We need an end piece for the motor end of a drone's arm. The arm is a carbon tube, 19 outside and 17 inside, that ends 10 mm outboard of the motor's axis. A two-part motor mount closes round the arm with a 19 mm bore, and its outer face is 21 from that axis. From above and below, a 4 mm peg points at the arm's centre line, 14 outboard of the motor's axis; the peg tips stop 7.7 from the centre line. The piece must let these pegs fix the motor's radius and keep it upright, so that nobody has to drill the tube. The mount's grip on the tube carries the thrust.

Three motor leads turn into the arm here and must not chafe on the cut carbon. Their plug, 12 x 5.2 in section, has to pass through. Outdoor use, 0 to 40 °C. 1,200 a year.

The piece has to continue the tube, take two pegs and guard the leads. Nylon insulates and is kind to cable, and a round part with one cross hole is quick to turn from rod at this number.

The collar is 19 across, like the tube, so the mount closes on both alike. It is 12 long, from the tube's end to 22 from the motor's axis, so it stands 1 mm out of the mount and the leads bend over nylon. A spigot 16.9 across and 10 long is bonded in the 17 bore, with a tapered end to enter the adhesive. Round in round, it sets no angle by itself, so the adhesive cures in a jig: a pin through the cross hole holds it in one plane with the notch that keys the arm's other end to the hub, and at its distance from that notch.

The plug measures 13.1 across its corners, so the bore is 15. That leaves a 2 mm wall in the collar, and the pegs enter it by 1.8 without reaching the leads. Their hole is 4.1 across, 8 from the outer face, and drilled through both walls in one pass, so the two sides line up. The bore's mouth is chamfered 0.6 for the leads.

CAD program (FreeCAD, mm):

```python
"""Boom ferrule. Its collar lies inside the motor mount, and takes the pegs.

z = 0 is its outer face, 22 outboard of the motor's axis; z runs inward along the arm, and x points up, along the pegs.
"""

import FreeCAD as App
import Part
from FreeCAD import Vector

MOTOR_R = 450
BOOM_D, TUBE_WALL, BOOM_ROOT, BOOM_L = 19, 1, 45, 415
KEY_PLAY = 0.1
MOUNT_D = 42
MOUNT_PEG, PEG_X = (4, 4.3), 14  # each half has a peg in a hole of the boom's ferrule
FERRULE_SPIGOT, FERRULE_LIP, FERRULE_BORE, FERRULE_SEAT = 10, 1, 15, BOOM_D - 2 * TUBE_WALL - 0.1
FERRULE_LEAD = (0.6, 1.5)  # depth and length of the taper on a spigot's end
FERRULE_X = MOUNT_D / 2 + FERRULE_LIP
TIP_COLLAR_L = MOTOR_R + FERRULE_X - BOOM_ROOT - BOOM_L


def section(points):
    """A half section in the XZ plane, to be revolved."""
    return Part.Face(Part.makePolygon([Vector(x, 0, z) for x, z in points + points[:1]]))


def ferrule_blank(collar_d, collar_l):
    """A collar with a spigot that is bonded in a boom. It keeps the motor's leads off the tube's cut edge."""
    bore, seat, collar, end = FERRULE_BORE / 2, FERRULE_SEAT / 2, collar_d / 2, collar_l + FERRULE_SPIGOT
    half = section([(bore + 0.6, 0), (collar, 0), (collar, collar_l), (seat, collar_l), (seat, end - FERRULE_LEAD[1]), (seat - FERRULE_LEAD[0], end), (bore, end), (bore, 0.6)])
    return half.revolve(Vector(0, 0, 0), Vector(0, 0, 1), 360)


ferrule = ferrule_blank(BOOM_D, TIP_COLLAR_L)
peg_hole = Part.makeCylinder((MOUNT_PEG[0] + KEY_PLAY) / 2, 2 * BOOM_D, Vector(-BOOM_D, 0, FERRULE_X - PEG_X), Vector(1, 0, 0))
ferrule = ferrule.cut(peg_hole)

result = ferrule
Part.show(result)
```
